- Keeps a loose 230 V wire or terminal from touching the metal back of a power strip, over the first 960 mm or so.
- Lies in a channel 53.6 mm wide inside, with inside bend radii of 1.2 mm.
- Along the channel, from its cord end: an end plate's ears reach 20 mm; a nut head 6.3 mm across and 1.5 mm high stands on the centre line at 31.5 mm; a second liner, fixed at the far end, begins at 962 mm.
- That second liner grows up to 1.5 mm toward this one when warm.
- An inner channel's side edges come down to 16.8 mm above the floor.
- The inside warms from 20 to 60 °C. The material must not feed a flame.
- 20,000 a year.

Film is enough, because this is a barrier and carries no load. I choose flame-retardant polycarbonate 0.5 mm thick, cut with a steel-rule die and folded warm into a shallow channel.

The sides rise 14.8 mm from the floor and stop 2 mm below the inner channel's edges. The folds have a 1 mm inside radius, so 1.5 mm outside, and clear the steel's 1.2 mm corners.

A 7 mm hole drops over the nut head and locates the liner near the cord end, so it grows toward the other. Elastic tape holds it to the steel. Polycarbonate grows about 58 millionths per kelvin more than steel. Over 927 mm and 40 K that is 2.1 mm. With 1.5 mm from the neighbour the total is 3.6 mm, so I make the liner 936 mm long, from 22 to 958 mm, and leave a 4 mm gap.

The part in CadQuery (millimetres):

```python
"""Long liner. x = 0 is its own end, 22 mm from the channel's cord end; z = 0 is 42.8 mm above the channel's floor."""

import cadquery as cq

LENGTH, WIDTH, DEPTH = 1619, 56, 44
T = 1.2  # steel sheet, also its inside bend radius
FLANGE = 26  # how far the inner channel's sides reach down from z = 0
EAR_L = 20
PEG_PITCH = 1556
PEGS = [(LENGTH - PEG_PITCH) / 2, (LENGTH + PEG_PITCH) / 2]
FILM, LINER_R, LINER_X, LINER_HOLE = 0.5, 1, EAR_L + 2, 7
LONG_LINER = 936
LINER_Y, LINER_Z, LINER_TOP = WIDTH / 2 - T - FILM / 2, T + FILM / 2 - DEPTH, -FLANGE - 2


def trough(offset, r):
    """Solid block with rounded bottom edges, its sides and bottom offset outward from the film's centre line."""
    bottom = LINER_Z - offset
    return (
        cq.Workplane("XY", origin=(0, 0, bottom))
        .box(LONG_LINER, 2 * (LINER_Y + offset), LINER_TOP - bottom, centered=(False, True, False))
        .edges("|X and <Z")
        .fillet(r)
    )


film = trough(FILM / 2, LINER_R + FILM).cut(trough(-FILM / 2, LINER_R))

hole = (
    cq.Workplane("XY", origin=(PEGS[0] - LINER_X, 0, LINER_Z))
    .circle(LINER_HOLE / 2)
    .extrude(FILM, both=True)
)

result = film.cut(hole)
```
